Each track sprocket of a crawler chassis is driven by a shaft that runs out from the gearbox through an axle tube of 57 mm bore. Measured from the machine's middle plane, a splined coupling (module 2, 20 teeth) grips the inner end from 263 to 302 mm and runs on to 319.6, where the shaft must stop the 45 degree cone in its mouth, 44 mm across at the end, so that the coupling can't wander, and the gearbox shaft's plain nose, 19.98 across, reaches in to 288 to support that end; a 45 × 85 × 19 bearing stands at 618 to 637, a 45 mm bore seal collar at 637 to 676 with a 41 × 2 O-ring under it, and the sprocket's hub, with the same spline, at 676 to 724. Bearing, collar and sprocket must be clamped together endwise through a 5 mm washer. A slipping track puts 1,300 N m into the shaft and pulls sideways with 14 kN at 700 mm, with stones adding shocks; 400 shafts are needed a year.

The critical place is the relief beside the sprocket spline, 34.8 mm across. There 1,300 N m gives 157 MPa of shear, and 14 kN at 33 mm adds 112 MPa of bending, together about 295 MPa. C45 would leave little for shocks, so I use 42CrMo4, turned, splined, induction-hardened and ground.

The reliefs lie just under the spline's root. They run flat for 13.4 mm beside the 52 mm body and 12.9 mm beside the collar's seat. A 45 degree ramp leads from each up to the larger diameter, which it reaches 22 and 18 mm from the spline, to give the hob room to run out. The inner ramp also stops the coupling's cone, after 0.4 mm.

The body clears the tube by 2.5 mm and forms the bearing's shoulder. The outer end is threaded M20 × 1.5, so one nut clamps sprocket, collar and bearing against that shoulder. The spline stops 1 mm short of the hub's face, so the washer presses on the hub.

A 20 mm bore in the inner end takes the nose. The coupling then carries torque alone. A 41.8 mm groove holds the O-ring.

The model, in CadQuery:

```python
"""Half shaft."""

import math
import cadquery as cq

MODULE, COUNT, BACKLASH = 2, 20, 0.12
TIP = MODULE * (COUNT + 2)
ROOT = MODULE * (COUNT - 2.5)


def polar(radius, angle):
    return radius * math.cos(math.radians(angle)), radius * math.sin(math.radians(angle))


def flank(low, high):
    """(radius, degrees from the tooth's middle) up a 20 degree involute."""
    pressure, pitch = math.radians(20), MODULE * COUNT / 2
    base = pitch * math.cos(pressure)
    thick = MODULE * math.pi / 2 - BACKLASH
    radii = [low, base, base + 0.42 * (high - base), high]
    rolls = [math.acos(min(1, base / r)) for r in radii]
    return [(r, math.degrees(thick / (2 * pitch) + math.tan(pressure) - pressure - math.tan(a) + a)) for r, a in zip(radii, rolls)]


def tooth_gaps(start, end):
    """The ring that a hob takes from a blank; a tooth lies on +x."""
    side, pitch = flank(ROOT / 2 + 0.02 * MODULE, TIP / 2 + 0.1), 360 / COUNT
    ring = cq.Workplane("XY", origin=(0, 0, start)).circle(TIP / 2 + 3)
    for k in range(COUNT):
        up, down = [[polar(r, k * pitch + way * a) for r, a in side] for way in (-1, 1)]
        ring = ring.moveTo(*up[0]) if k == 0 else ring.lineTo(*up[0])
        ring = ring.lineTo(*up[1]).threePointArc(up[2], up[3])
        ring = ring.lineTo(*down[3]).threePointArc(down[2], down[1]).lineTo(*down[0])
    return ring.close().extrude(end - start)


GAUGE = 1400
CAP_THREAD = 20
STUD_LENGTH = 23
RELIEF, RUN_OUT = 17, 21  # room for the hob beside a seat, and beside a shoulder
SPLINE_LENGTH, AXLE_BODY, JOINT_Z = 40, 52, 262  # two shafts and a coupling a side
RELIEF_D, END_FLOAT = ROOT - 0.2, 0.7
NOSE_BORE, NOSE_LENGTH = 20, 26  # the gear shaft's nose carries the half shaft's inner end, so that the coupling takes torque alone
OUTER_BEARING_Z = 618
SPROCKET_HALF = 24
NUT_WASHER = 5
SPROCKET_Z = GAUGE / 2 - SPROCKET_HALF
SPROCKET_END = GAUGE / 2 + SPROCKET_HALF
COLLAR_RING_Z = OUTER_BEARING_Z + 27  # an O-ring shuts the way under the seals' collar
NOSE_FLOOR = JOINT_Z + NOSE_LENGTH + 4

INNER_END = JOINT_Z + END_FLOAT
SPLINE_END = JOINT_Z + SPLINE_LENGTH
BODY_Z = SPLINE_END + RUN_OUT + 1
COLLAR_END = SPROCKET_Z - RELIEF + 3
STUD_END = SPROCKET_END + NUT_WASHER + STUD_LENGTH

# (diameter, z) points
HALF_SHAFT = [
    # inner spline and its relief
    (TIP - 2, INNER_END),
    (TIP, INNER_END + 1),
    (TIP, SPLINE_END - 1),
    (TIP - 2, SPLINE_END),
    (RELIEF_D, SPLINE_END),
    (RELIEF_D, BODY_Z - (AXLE_BODY - RELIEF_D) / 2),
    # body
    (AXLE_BODY, BODY_Z),
    (AXLE_BODY, OUTER_BEARING_Z - 1),
    (AXLE_BODY - 2, OUTER_BEARING_Z),
    # bearing seat, and collar seat with its O-ring groove
    (45, OUTER_BEARING_Z),
    (45, OUTER_BEARING_Z + 19),
    (44.95, OUTER_BEARING_Z + 19),
    (44.95, COLLAR_RING_Z),
    (41.8, COLLAR_RING_Z),
    (41.8, COLLAR_RING_Z + 2.65),
    (44.95, COLLAR_RING_Z + 2.65),
    (44.95, COLLAR_END),
    (RELIEF_D, COLLAR_END + (44.95 - RELIEF_D) / 2),
    # sprocket spline
    (RELIEF_D, SPROCKET_Z + 4),
    (TIP - 2, SPROCKET_Z + 4),
    (TIP, SPROCKET_Z + 5),
    (TIP, SPROCKET_END - 1),
    # threaded stud
    (17.5, SPROCKET_END - 1),
    (17.5, SPROCKET_END + 2),
    (CAP_THREAD, SPROCKET_END + 2),
    (CAP_THREAD, STUD_END - 1),
    (CAP_THREAD - 2, STUD_END),
    (0, STUD_END),
    # nose bore
    (0, NOSE_FLOOR),
    (NOSE_BORE - 2, NOSE_FLOOR),
    (NOSE_BORE - 2, NOSE_FLOOR - 2),
    (NOSE_BORE, NOSE_FLOOR - 2),
    (NOSE_BORE, INNER_END + 1),
    (NOSE_BORE + 2, INNER_END),
]

result = (
    cq.Workplane("XZ")
    .polyline([(d / 2, z) for d, z in HALF_SHAFT])
    .close()
    .revolve(360, (0, 0, 0), (0, 1, 0))
    .cut(tooth_gaps(INNER_END, SPLINE_END))
    .cut(tooth_gaps(SPROCKET_Z + 4, SPROCKET_END))
)
```
